A substation's roof is lifted by four steel bars that pull out of tubes under its eaves. Design the end piece of these bars.

- The tube is 60 mm wide and 40 mm high outside, with a bore of 46 x 26 mm in its middle.
- The bar's end is 28 mm wide and 25 mm high, centred on the tube's width. Its underside is 7 mm above the tube's.
- Pulled out by 140 mm, the bar carries a sling round this 28 mm neck. The end piece must keep the sling from slipping off.
- Pushed in, it must stop the bar at the tube's mouth and cover the bore against rain.
- The eave's painted underside lies on top of the tube and runs on 65 mm beyond its mouth. The end piece must not scrape it.
- The sling bears on the neck; the end piece feels only a push by hand, about 20 N.
- Yearly need: 800.

Stopping the bar, covering the bore and holding the sling all need a plate larger than the neck. I make it a flat piece of 5 mm S235, laser-cut, welded to the bar and painted with it. Only the neck's two upright sides are welded, each with a 4 mm fillet: the bore leaves 9 mm free there, but 1 mm above the bar and nothing below it, where a bead would keep the plate off the tube's mouth.

It is 60 mm wide, like the tube, so nothing sticks out at the sides when the bar is in. It laps the tube's wall by 7 mm at each side and below, and by 5 mm above, which stops the bar and covers the bore.

Its height is 38 mm, not the tube's 40. With the lower edges flush, 2 mm stay free under the eave, so the plate doesn't rub the paint off over the 65 mm that it travels beneath it.

With the bar out, the plate stands 16 mm proud of the neck at each side, 7 mm below and 6 mm above. That holds a slack sling in place until the crane takes up the load. The corners have a 2 mm radius.

CAD program (CadQuery, mm):

```python
"""Lifting bar cap."""

import cadquery as cq

LIFT_W = 60
LIFT_H = 40
LIFT_CAP_T = 5
LIFT_CAP_GAP = 2

result = (
    cq.Workplane("XY")
    .rect(LIFT_W, LIFT_H - LIFT_CAP_GAP)
    .extrude(LIFT_CAP_T)
    .edges("|Z")
    .fillet(2)
)
```
